If a limit switch fails, the saddle of a small milling machine runs onto stops at the ends of its two rails. Design that stop; eight a year.

- Datum: the steel ledge it stands on, z up from the ledge, x away from the saddle.
- A rubber buffer, 15 wide, 9 high and 5 thick, is glued to it with its back at x = 0 and its middle at z = 33.
- The rail's end stands at x = -2.
- The ledge has one M5 thread at x = 14 and is flat as far as x = 20.2.
- Load: 400 N along x at the buffer, since one stop may be hit before its partner. It must spring back, not stay bent.
- Dry chips, indoors.

The job is a short post that takes a push 33 mm above its foot. A milled block would do, but an angle from 2.5 mm sheet is quicker to make and gives a little, which softens the blow.

The angle is 20 wide, with a foot of 20 and a leg of 38 that backs the whole buffer. One 5.5 hole at x = 14 takes the screw. The foot points away from the saddle, because the rail's end leaves only 2 mm in front.

The weakest section is across that hole, where 14.5 mm of width remains. There 400 × 32 / (14.5 × 2.5² / 6) gives about 850 MPa. Soft C45 would stay bent at less than half of that. So the stop is laser-cut and bent soft, then hardened and tempered to 44 HRC, which has a strength of about 1,400 MPa. The leg itself springs about 0.7 mm at full load. Zinc flake keeps rust off.

CAD program (CadQuery, mm):

```python
"""Y stop."""

import cadquery as cq

CLEAR = {3: 3.4, 4: 4.5, 5: 5.5, 6: 6.6, 8: 9}  # ISO 273 medium
CORNER_R = 2
Y_STOP_T = 2.5
Y_STOP = (20, 20, 38, Y_STOP_T)
Y_STOP_HOLE = 14
BEND_R = 1.5


def angle(width, foot_l, leg, t):
    """Sheet bent at a right angle."""
    bend = (BEND_R + 1) * t
    return (
        cq.Workplane("XZ")
        .moveTo(bend, 0)
        .lineTo(foot_l, 0)
        .lineTo(foot_l, t)
        .lineTo(bend, t)
        .tangentArcPoint((t, bend), relative=False)
        .lineTo(t, leg)
        .lineTo(0, leg)
        .lineTo(0, bend)
        .tangentArcPoint((bend, 0), relative=False)
        .close()
        .extrude(width / 2, both=True)
        .edges("(|Z and >X) or (|X and >Z)")
        .fillet(CORNER_R)
    )


result = (
    angle(*Y_STOP)
    .copyWorkplane(cq.Workplane("XY", origin=(0, 0, Y_STOP_T)))
    .pushPoints([(Y_STOP_HOLE, 0)])
    .hole(CLEAR[5], Y_STOP_T)
)
```
